- Holds wires together where they cross beneath the motor of a small gripper, so that the bottom cap cannot pinch them.
- Datum: underside of a round sensor board, 27 across, centred on the motor's axis.
- Thirteen wires, 0.8 thick, run along x between y −7.2 and +4.9, the lowest reaching 4.3 below the board. They are plugged in before this part goes on.
- Fixing: two M2 x 5 screws with 3.8 heads at y ±10.8, through the 1 mm board into threads 3.7 deep.
- Room: a connector on the board begins at x 2.9. The cap's floor lies 6.5 below the board, its side walls at y ±14.8.
- Load: only the spring of the wires. Bare solder joints are close by.
- 800 a year, with no money for a mould.

The wires are already in place, so the part has to close over them from below: a bridge with two feet. Next to bare joints it should not conduct. PA12, laser sintered, gives that shape without a mould.

Inside, the bridge is 14.8 mm wide and 4.4 mm deep, which just takes the lowest wires. With 1 mm walls its underside lies 5.4 mm below the board and stays 1.1 mm off the cap's floor.

Its outside is 16.8 mm wide, so each screw head has 0.5 mm beside it. The feet are 1 mm thick as well, and a 5 mm screw still gets 3 mm of thread. Their ends are rounded and stop at 13 mm, inside the cap's walls.

Along the wires the clip is only 4.4 mm wide, to stay clear of the connector. The inner corners are rounded by 0.5 mm.

CAD program (build123d, mm):

```python
"""Wire clip. A bridge under the encoder board; Z = 0 is the face of its feet."""

import math
from build123d import *

CLEARANCE = {2: 2.4, 2.5: 2.9}
SMALL_M = 2
ENCODER_PCD = 21.6
CLIP_ANGLES = (90, 270)
CLIP_W, CLIP_T, CLIP_SPAN, CLIP_DEEP, CLIP_R = 4.4, 1, 14.8, 4.4, 0.5  # keeps the wires under the motor, away from the cap's spigot


def on_circle(diameter, angles=(45, 135, 225, 315)):
    return [(diameter / 2 * math.cos(math.radians(a)), diameter / 2 * math.sin(math.radians(a))) for a in angles]


with BuildPart() as clip:
    with BuildSketch():
        SlotCenterToCenter(ENCODER_PCD, CLIP_W, rotation=90)
        with Locations(*on_circle(ENCODER_PCD, CLIP_ANGLES)):
            Circle(CLEARANCE[SMALL_M] / 2, mode=Mode.SUBTRACT)
    extrude(amount=-CLIP_T)
    with BuildSketch(Plane.YZ) as bridge:
        Rectangle(CLIP_SPAN + 2 * CLIP_T, CLIP_DEEP + CLIP_T, align=(Align.CENTER, Align.MAX))
        fillet(bridge.vertices().group_by(Axis.Y)[0], CLIP_R + CLIP_T)
    extrude(amount=CLIP_W / 2, both=True)
    with BuildSketch(Plane.YZ):
        RectangleRounded(CLIP_SPAN, 2 * CLIP_DEEP, CLIP_R)
    extrude(amount=CLIP_W / 2, both=True, mode=Mode.SUBTRACT)

result = clip.part
```
